The left wheel of a floor robot hangs on a swinging gear case. This part closes the case's outer side and is its outer pivot. Datum: the pivot axis on the case's inner face; x forward, z up, depth outboard, mm.

- Case rim at depth 14.8, its wall 1.6. The outline wraps circles of radius 14.8 at the pivot and 19 at (18.1, 8.5), (38.1, 8.5) and (56.3, 0).
- 2.2 screws: (16.5, −13.2), (37, −14.7), (28, 24.8).
- Gear pins, 2.5 across: (18.1, 8.5), end at depth 14.9; (38.1, 8.5), end at 17.1. Their gears end at 10.3 and 14.3. A jammed wheel loads the second pin with up to 65 N.
- Axle at (56.3, 0) in a 4 × 9 × 4 ball bearing, depth 15.8 to 19.8.
- Fixed pivot bearing: bore 8.3, depth 16.7 to 19.5.
- The case's 3.7 spring peg at (0, 33.5), pulled with 15 N, needs its outer end held.

The arm swings 26 degrees, in dust and hair.

Gear centres must hold under a jammed wheel, so the cover is moulded in glass-filled nylon, stiffer than the plain grade. It is a plate 1.8 mm thick with local bosses.

The second pin places the cover: it enters a 2.55 mm bore by 2.6 mm. The bore's lead-in and the pin's end chamfer leave about 2 mm of that to bear. At 65 N the pressure is 65 / (2.5 × 2) = 13 MPa, still low for this nylon. The first pin only sets the angle, in a slot 0.2 mm longer each way along the line between the pins. Two round holes would fight over any error in their distance. Both bosses end 0.2 mm from their gears and keep them in place.

The ball bearing is pressed in from outside against a 1 mm shoulder, in a boss 13 mm across.

The pivot is a hollow stub 8 mm across and 3.8 long; being hollow, it leaves no thick lump to sink. A horn reaches up to the spring peg and holds its end in a 3.8 mm hole, so the peg is carried at both ends. A short lip near the pivot fits inside the case's wall.

The model, in FreeCAD:

```python
"""Left arm cover. X is forward and Z is the depth. The right cover is drawn first, with the brief's heights as Y; the left is its mirror image, so in the result Y points down."""

import FreeCAD as App
import Part
from FreeCAD import Vector
from math import acos, atan2, cos, degrees, hypot, radians, sin, tan

LEFT, RIGHT = 1, -1
SIDES = (LEFT, RIGHT)


def polar(r, angle, about=(0, 0)):
    return about[0] + r * cos(radians(angle)), about[1] + r * sin(radians(angle))


DRAFT, LAND = 0.6, 2.8
SLOPE = tan(radians(DRAFT))
THIN = 1.8
SMALL_CLEAR = 2.4
MODULE = 0.7
PINION_TEETH = 12
WHEEL_TEETH = 45
COMPOUND_L = 8
GEAR_PIN = 2.5
GEAR_PIN_L = 16
PIN_FLOOR = 1.1
CENTRES = MODULE * (PINION_TEETH + WHEEL_TEETH) / 2 + 0.05
TRAIN_ANGLE = 25
FIRST_GEAR = polar(CENTRES, TRAIN_ANGLE)
SECOND_GEAR = polar(CENTRES, 0, FIRST_GEAR)
AXLE = polar(CENTRES, -TRAIN_ANGLE, SECOND_GEAR)
ARM_R, ARM_DEPTH, GEAR_LEVELS, PIN_FEET = 19, 14.8, (2.3, 6.3, 10.3), (-1.1, PIN_FLOOR)
ARM_SCREWS, PIN_SLOT = ((16.5, -13.2), (37, -14.7), (28, 24.8)), 0.2
SLEEVE_D, TRUNNION_D, HORN, HORN_R = 28.6, 8, 33.5, 3.5
OUTER_BEARING = 15.8
SPRING_PEG_D = 3.6


def belt(circles, z):
    """The outline of a band round circles (centre, radius), listed anticlockwise."""
    normals = []
    for (a, ra), (b, rb) in zip(circles, circles[1:] + circles[:1]):
        normals.append(degrees(atan2(b[1] - a[1], b[0] - a[0]) - acos((ra - rb) / hypot(b[0] - a[0], b[1] - a[1]))))
    edges = []
    for k, (at, r) in enumerate(circles):
        start, sweep = normals[k - 1], (normals[k] - normals[k - 1]) % 360
        edges.append(Part.Arc(*(Vector(*polar(r, start + sweep * f, at), z) for f in (0, 0.5, 1))).toShape())
        to, to_r = circles[(k + 1) % len(circles)]
        edges.append(Part.LineSegment(Vector(*polar(r, normals[k], at), z), Vector(*polar(to_r, normals[k], to), z)).toShape())
    return Part.Wire(edges)


def straight(wire, height):
    return Part.Face(wire).extrude(Vector(0, 0, height))


def post(d, at, z0, z1):
    return Part.makeCylinder(d / 2, z1 - z0, Vector(*at, z0))


def drafted_post(d, at, z0, z1):
    """A round post that narrows from z0 toward z1."""
    height = abs(z1 - z0)
    return Part.makeCone(d / 2, d / 2 - height * SLOPE, height, Vector(*at, z0), Vector(0, 0, 1 if z1 > z0 else -1))


def turned(profile, at=(0, 0)):
    """A profile of (radius, z) turned about an upright axis."""
    points = [Vector(r, 0, z) for r, z in profile]
    solid = Part.Face(Part.makePolygon(points + points[:1])).revolve(Vector(0, 0, 0), Vector(0, 0, 1), 360)
    return solid.translated(Vector(*at, 0))


def seat(d, mouth, floor, at):
    """A round seat with a lead-in chamfer; a deep one is drafted down to a straight land."""
    way, rest = 1 if floor > mouth else -1, abs(floor - mouth) - 0.3 - LAND
    wall = [(d / 2 + 2 * rest * SLOPE, mouth + way * 0.3), (d / 2, floor - way * LAND)] if rest > 0.3 else [(d / 2, mouth + way * 0.3)]
    return turned([(0, mouth), (wall[0][0] + 0.3, mouth), *wall, (d / 2, floor), (0, floor)], at)


def arm_outline(z, inset=0.0):
    return belt([((0, 0), SLEEVE_D / 2 + 0.5 - inset)] + [(at, ARM_R - inset) for at in (AXLE, SECOND_GEAR, FIRST_GEAR)], z)


def horn_outline(z):
    return belt([((0, 10), 6), ((0, HORN), HORN_R)], z)


def slot_outline(r, z):
    return belt([(polar(way * PIN_SLOT, 0, FIRST_GEAR), r) for way in SIDES], z)


def make_right_arm_cover():
    face, pin_ends = ARM_DEPTH + THIN, [foot + GEAR_PIN_L + 0.1 for foot in PIN_FEET]
    cover = straight(arm_outline(ARM_DEPTH), THIN).fuse(straight(horn_outline(ARM_DEPTH), THIN)).removeSplitter()

    low = ARM_DEPTH - 1.2
    rib = straight(arm_outline(low, 1.7), 1.2).cut(straight(arm_outline(low, 2.9), 1.2))
    rib = rib.common(Part.makeBox(25, 60, 1.2, Vector(-20, -30, low)))

    holes = [post(SMALL_CLEAR, at, ARM_DEPTH, face) for at in ARM_SCREWS]
    holes.append(post(SPRING_PEG_D + 0.2, (0, HORN), ARM_DEPTH, face))

    trunnion = turned([(2.2, face), (TRUNNION_D / 2 + 0.03, face), (TRUNNION_D / 2 - 0.03, face + 3), (TRUNNION_D / 2 - 0.5, face + 3.8), (2.3, face + 3.8)])
    pin_boss = post(5.8, SECOND_GEAR, face, pin_ends[1] + PIN_FLOOR)

    # The second gear's pin places the cover; the first's only clocks it, in a slot along the line of the pins
    mouths = [level + COMPOUND_L + 0.2 for level in GEAR_LEVELS[:2]]
    bosses = [drafted_post(5.8, at, ARM_DEPTH, z) for at, z in zip((FIRST_GEAR, SECOND_GEAR), mouths)]
    holes.append(seat(GEAR_PIN + 0.05, mouths[1], pin_ends[1], SECOND_GEAR))
    slot_r = (GEAR_PIN + 0.05) / 2
    mouth_r = slot_r + (pin_ends[0] - mouths[0]) * SLOPE
    slot = Part.makeLoft([slot_outline(mouth_r, mouths[0]), slot_outline(slot_r, pin_ends[0])], True, True)
    lead = Part.makeLoft([slot_outline(slot_r + 0.3, mouths[0]), slot_outline(slot_r - 0.1, mouths[0] + 0.4)], True, True)

    bearing_boss = drafted_post(13, AXLE, face, OUTER_BEARING + 4)
    holes.append(seat(8.97, OUTER_BEARING + 4, OUTER_BEARING, AXLE))
    holes.append(post(7.2, AXLE, ARM_DEPTH, face))

    cover = cover.multiFuse([rib, trunnion, pin_boss, *bosses, bearing_boss]).removeSplitter()
    for hole in [*holes, slot, lead]:
        cover = cover.cut(hole)
    return cover.removeSplitter()


def make_left_arm_cover():
    return make_right_arm_cover().mirror(Vector(0, 0, 0), Vector(0, 1, 0))


result = make_left_arm_cover()
Part.show(result)
```
